Inside a robot's elbow, this gear turns the innermost of three nested shafts, which drives the tool flange. Its 25 mm shaft ends at the datum, with an M8 thread in the end and an 8 x 7 x 18 mm key centred 10.75 mm before it. A thrust bearing's shim, 21.5 mm before the datum, takes the wheel's end push; up to 14 mm before the datum the space round the shaft is a recess 44 mm across in the next wheel. The driving pinion has 37 teeth of module 2, lies 96 mm away, and its 18 mm face runs from 12 mm before the datum to 6 mm past it. The case wall is 10 mm past the datum, with a 30 mm pocket on the axis down to 18 mm. A neighbouring pinion, 66 mm across and also 96 mm away, must slide past the rim. The shaft carries about 50 N m at peak. Annual quantity: 600.

With 96 mm between centres the wheel has 96 − 37 = 59 teeth. Its tips are 122 mm across, which leaves 2 mm for the neighbouring pinion to slide past.

At 50 N m the teeth carry 50 / 0.059 = 850 N, about 56 MPa at the root over the 18 mm face. Hobbed and case-hardened 16MnCr5 has ample reserve there and resists wear.

The hub is 42 mm across, so it enters the 44 mm recess and bears on the shim. The bore is ground 0.02 mm tight on the shaft. Inside it a 2 mm lip, 21 mm in bore, stops against the shaft's end and fixes the wheel's place.

Behind the lip a 36 mm recess, 4 mm deep, takes a 34 x 4 end washer flush with the gear's face. Only the M8 screw's head stands out, into the wall's pocket. The keyway runs right through, so it can be cut in one pass.

The part in CadQuery (millimetres):

```python
"""Twist wheel. The datum, its shaft's end, lies at z = 129; the case wall is beyond it, toward +z."""

import math
import cadquery as cq

K5 = 0.01  # a shaft over its bearing's bore
SHIM = 0.5  # as drawn; picked on assembly to preload a pair of tapered bearings, or to set a mesh or an end play
BACKLASH = 0.12
EDGE = 0.5  # outer corners are chamfered


def polar(radius, angle):
    return radius * math.cos(math.radians(angle)), radius * math.sin(math.radians(angle))


def flank(module, count, steps=5):
    """Radius and half the tooth's angle, from the root up to the tip."""
    pitch, pressure = module * count / 2, math.radians(20)
    base = pitch * math.cos(pressure)
    start, points = pitch - 1.25 * module, []
    for k in range(steps):
        r = start + (module * (count + 2) / 2 + 0.1 - start) * k / (steps - 1)
        roll = math.acos(base / r)
        half = (math.pi * module / 2 - BACKLASH) / (2 * pitch) + math.tan(pressure) - pressure - math.tan(roll) + roll
        points.append((r, math.degrees(half)))
    return points


KEY_WIDTH, KEY_IN_HUB = 8, 3.3
END_RECESS, WHEEL_LIP = 36, 2
THRUST_BEARING_WIDTH = 4
WHEEL_MODULE = 2
WHEEL_FACE = 18
WHEEL_COUNT = 59
WHEEL_X, TWIST_END = 117, 129
SHAFT_D, HUB_D, LIP_D = 25, 42, 21
THRUST_X = 103

z0 = THRUST_X + THRUST_BEARING_WIDTH + SHIM
z1 = WHEEL_X + WHEEL_FACE
lip_z = TWIST_END + WHEEL_LIP
hub, tip = HUB_D / 2, WHEEL_MODULE * (WHEEL_COUNT + 2) / 2
bore = (SHAFT_D - K5) / 2  # a keyed hub is 0.02 tight on its shaft
lip, recess = LIP_D / 2, END_RECESS / 2

# Turned blank, as (radius, height)
profile = [
    (hub - EDGE, z0), (hub, z0 + EDGE),
    (hub, WHEEL_X),
    (tip - EDGE, WHEEL_X), (tip, WHEEL_X + EDGE),
    (tip, z1 - EDGE), (tip - EDGE, z1),
    (recess + EDGE, z1), (recess, z1 - EDGE),
    (recess, lip_z),
    (lip + EDGE, lip_z), (lip, lip_z - EDGE),
    (lip, TWIST_END + EDGE), (lip + EDGE, TWIST_END),
    (bore, TWIST_END),
    (bore, z0 + EDGE), (bore + EDGE, z0),
]
wheel = cq.Workplane("XZ").polyline(profile).close().revolve(360, (0, 0, 0), (0, 1, 0))

# Involute teeth of 20 degrees; one tooth stands on +x
step = 360 / WHEEL_COUNT
involute = flank(WHEEL_MODULE, WHEEL_COUNT)
right = [polar(r, a) for r, a in involute]
left = [polar(r, step - a) for r, a in involute]
gap = (
    cq.Workplane("XY", origin=(0, 0, WHEEL_X))
    .moveTo(*right[0])
    .spline(right[1:], includeCurrent=True)
    .lineTo(*polar(tip + 1, step / 2))
    .lineTo(*left[-1])
    .spline(left[-2::-1], includeCurrent=True)
    .close()
    .extrude(WHEEL_FACE)
    .val()
)
gaps = cq.Compound.makeCompound(
    [gap.rotate(cq.Vector(0, 0, 0), cq.Vector(0, 0, 1), k * step) for k in range(WHEEL_COUNT)]
)
wheel = wheel.cut(cq.Workplane(obj=gaps))

# Keyway on the +x side, right through the hub
reach = SHAFT_D / 2 + KEY_IN_HUB
keyway = (
    cq.Workplane("XY", origin=(0, 0, z0))
    .center(reach / 2, 0)
    .rect(reach, KEY_WIDTH)
    .extrude(z1 - z0)
)

result = wheel.cut(keyway)
```
